An electromagnet surrounds a rotating hollow spindle and magnetises it. This fixed part encloses the coil, returns the magnetic flux and carries the spindle's upper bearing.

Heights are from the part's lower end, where it stands on a non-magnetic plate.

- Spindle: steel, 25 mm outside, 20.5 mm inside, turning at up to 11 rpm.
- Coil on its spool: 39.8 mm across, 35 mm long, from height 0. It gives off 8 W.
- Bearing: 25 x 37 x 7 mm, top at height 48. A gear turns above.
- Housing bore round the part: 44 mm; the part slides in from above.
- An M3 screw through the housing at height 37.5 must secure it.
- Two coil leads leave sideways at height 28, through a 6 mm hole in the housing straight below that screw, and must not be crushed during insertion.
- 300 pieces a year.

Flux needs soft steel, and every working surface is round, so the shell is turned from 11SMnPb30. The outside and the bearing seat are cut in one chucking, which keeps the spindle central in its housing.

The outside is 43.98 mm and the coil's room 40 mm, a wall of about 2 mm. That looks thin, but its section is 250 mm² even at the lead hole, against 161 mm² in the hollow spindle. The spindle saturates first, and a thicker wall would only take room from the coil.

Above the coil, a 5 mm roof closes in on the spindle with a 25.6 mm bore. The 0.3 mm gap is small for the flux and still runs free. The same roof is thick enough for the blind M3 thread. The bearing's 37 mm seat lies above it, 7 mm deep.

A 4 mm slot runs from the lower end to a 6 mm hole at height 28. The leads lie in it while the shell slides down.

The model, in CadQuery:

```python
"""Magnet shell. Its lower end, from which heights are given, lies at z = 94."""

import math
import cadquery as cq

COARSE = {3: 0.5}
BEARINGS = {"6805": (25, 37, 7)}
EDGE = 0.4  # chamfers on turned edges
RING_SEAT_D = BEARINGS["6805"][1]
SPINDLE_D = 25
SOLE_TOP_Z = 94
HIGH_BEARING_Z = 135
SHELL_D = 44
SHELL_BORE = 40
SHELL_ROOF_Z = 129
SHELL_TOP_Z = 142
SHELL_SCREW_Z = 131.5
COIL_LEAD_Z = 122
LEAD_SLOT_W = 4
LEAD_HOLE_D = 6
SHELL_TAP_D, SHELL_TAP_DEPTH = 3, 6


def tap_drill(d, depth):
    """Diameter and depth of the hole that the tap cuts into."""
    pitch = COARSE[d]
    return math.ceil(round((d - pitch) * 10, 3)) / 10, depth + 2.5 * pitch


outer_r = (SHELL_D - 0.02) / 2
bore_r = SHELL_BORE / 2
neck_r = (SPINDLE_D + 0.6) / 2
seat_r = RING_SEAT_D / 2

# Half section of the turned piece, with the open edges chamfered
shell = (
    cq.Workplane("XZ")
    .polyline([
        (outer_r - EDGE, SOLE_TOP_Z),
        (outer_r, SOLE_TOP_Z + EDGE),
        (outer_r, SHELL_TOP_Z - EDGE),
        (outer_r - EDGE, SHELL_TOP_Z),
        (seat_r + EDGE, SHELL_TOP_Z),
        (seat_r, SHELL_TOP_Z - EDGE),
        (seat_r, HIGH_BEARING_Z),
        (33 / 2, HIGH_BEARING_Z),
        (33 / 2, HIGH_BEARING_Z - 1),
        (neck_r, HIGH_BEARING_Z - 1),
        (neck_r, SHELL_ROOF_Z),
        (bore_r, SHELL_ROOF_Z),
        (bore_r, SOLE_TOP_Z + EDGE),
        (bore_r + EDGE, SOLE_TOP_Z),
    ])
    .close()
    .revolve(360, (0, 0, 0), (0, 1, 0))
)

# Tapped hole, with the tap drill's deeper core and point
core_d, core_depth = tap_drill(SHELL_TAP_D, SHELL_TAP_DEPTH)
shell_tap = (
    cq.Workplane("XZ", origin=(-SHELL_D / 2, 0, SHELL_SCREW_Z))
    .polyline([
        (0, 0),
        (0, SHELL_TAP_D / 2),
        (SHELL_TAP_DEPTH, SHELL_TAP_D / 2),
        (SHELL_TAP_DEPTH, core_d / 2),
        (core_depth, core_d / 2),
        (core_depth + 0.6 * core_d / 2, 0),
    ])
    .close()
    .revolve(360, (0, 0, 0), (1, 0, 0))
)

# Hole for the coil lead, and the slot that leads up to it
shell_lead_hole = (
    cq.Workplane("YZ", origin=(-SHELL_D / 2, 0, COIL_LEAD_Z))
    .circle(LEAD_HOLE_D / 2)
    .extrude(2.4)
)
lead_slot = (
    cq.Workplane("XY", origin=(-SHELL_D, 0, SOLE_TOP_Z))
    .box(SHELL_D, LEAD_SLOT_W, COIL_LEAD_Z - SOLE_TOP_Z, centered=(False, True, False))
)

result = shell.cut(shell_tap).cut(shell_lead_hole).cut(lead_slot)
```
